- Clamps a carbon propeller on its motor, under four M3 × 16 button-head screws.
- The propeller hub is 32 mm across and 8 mm thick, with a 10 mm bore and 3.2 mm screw holes. The screws lie on a 23 mm circle.
- The motor shaft ends 0.5 mm below the hub's top.
- The motor's threads are 5.5 mm deep.
- Each screw is tightened to 1.5 kN; its head is 5.7 mm across.
- Thrust of up to 80 N may pull the propeller against the cap. It spins at up to 4,500 rpm, outdoors.
- 480 a year.

Carbon laminate crushes under small screw heads, and this disc prevents that. A bare head would press 1,500 N on 17.5 mm², about 86 MPa. Under the cap, the four screws' 6 kN spreads over some 690 mm² of hub, about 9 MPa on average. The 80 N of thrust is small beside it.

The cap matches the hub at 32 mm, so no edge stands out and the whole hub face is held. At 2 mm thick it leaves 6 mm of screw below the hub, enough to fill the motor's thread. The middle stays closed, since the shaft ends below the hub's top.

Being flat and round with four equal holes of 3.4 mm, it is balanced by its shape. It is laser-cut from 7075 sheet, deburred by tumbling and anodised.

The model, in OpenSCAD:

```openscad
// Propeller cap.

$fn = 96;

PROP_HUB_D = 32;
PROP_PCD = 23;
PROP_CAP_T = 2;
CLEAR_3 = 3.4;

module circle_of(diameter, count = 4, start = 45) {
    for (k = [0 : count - 1])
        rotate(start + 360 * k / count)
            translate([diameter / 2, 0])
                children();
}

linear_extrude(height = PROP_CAP_T)
    difference() {
        circle(d = PROP_HUB_D);
        circle_of(PROP_PCD) circle(d = CLEAR_3);
    }
```
